A hanging gong of 87 g swings forward when struck, up to four times a second, and this part stops its lower edge. It is fixed to the outside of a 2 mm steel side plate by a 3 mm blind rivet in a 3.1 mm hole, 4.5 mm below the plate's level top edge, and leans 20 degrees forward from upright; from that hole, a second 3.1 mm hole lies 5 mm down the same line. The gong, whose lower edge hangs 6 mm outside the plate's outer face, must be stopped 19 mm up the line and 6.25 mm behind it, and the machine has a mirrored plate on its other side, which makes 3,000 pieces a year.

The knock lands 19 mm above a single rivet, so the main task is to keep the part from turning. A 2.9 mm peg in the second hole sets the angle. A ledge on the back reaches over the plate's 2 mm top edge and takes the knock there, up to 6 mm in front of the middle line.

The ledge's underside is a shallow V. One half lies on the edge of the left plate and the other half on that of the right one, so a single mould makes both sides.

Peg, ledge and bar come out of the mould in one piece, in glass-filled nylon. The bar is 12.5 mm wide, which puts its rear edge where the gong must stop, and 4.5 mm thick. It runs to 39 mm above the rivet, well past the point of contact. Its sides have 1 degree of draft and its outer edges are rounded by 1 mm.

The part in CadQuery (millimetres):

```python
"""Gong stay, lying on its back: the rivet's hole is at the origin, x runs up the leaning line, and z points out from the side plate."""

import math
import cadquery as cq

DRAFT, DIMPLE = 1, 0.6
PLAY = 0.2  # by which the peg stops short of the plate's inner face
PLATE_T = 2
PLATE_H = 101.5
RIVET_D = 3
RIVET_HOLE = 3.1
DIMPLE_D = 4
SMALL_HOLE = 2.5
STAY_RIVET, STAY_TURN, STAY_W, STAY_T, STAY_UP, STAY_DOWN, STAY_PEG, STAY_DIMPLES = (146, 97), 110, 12.5, 4.5, 33, 7.5, 5, (-4.6, 23)
LEDGE_W = 3


def sin(a):
    return math.sin(math.radians(a))


def tan(a):
    return math.tan(math.radians(a))


length = STAY_DOWN + STAY_UP + STAY_W / 2
plan = (
    cq.Sketch()
    .push([(length / 2 - STAY_DOWN, 0)])
    .rect(length, STAY_W)
    .reset()
    .vertices(">X")
    .fillet(STAY_W / 2 - 0.5)
    .reset()
    .vertices("<X")
    .fillet(1.5)
    .reset()
)
stay = (
    cq.Workplane("XY")
    .placeSketch(plan)
    .extrude(STAY_T, taper=DRAFT)
    .faces(">Z")
    .edges()
    .fillet(1)
    .faces(">Z")
    .workplane(origin=(0, 0, 0))
    .hole(RIVET_HOLE)
)
for x, d in zip(STAY_DIMPLES, (SMALL_HOLE, DIMPLE_D)):
    stay = stay.pushPoints([(x, 0)]).hole(d, DIMPLE)

peg = cq.Workplane("XY").center(-STAY_PEG, 0).circle(RIVET_D / 2 - 0.05).extrude(-(PLATE_T - PLAY))  # keeps it from turning

# a ledge that lies on the top edge of either side plate, and takes the gong's knocks
apex, wing = (PLATE_H - STAY_RIVET[1]) / sin(STAY_TURN), STAY_W / 2 - 0.2
edge = [(apex + abs(y) * tan(STAY_TURN - 90), y) for y in (-wing, 0, wing)]
ledge = (
    cq.Workplane("XY")
    .polyline([(x + LEDGE_W, y) for x, y in edge] + edge[::-1])
    .close()
    .extrude(-PLATE_T)
)

result = stay.union(peg).union(ledge)
```
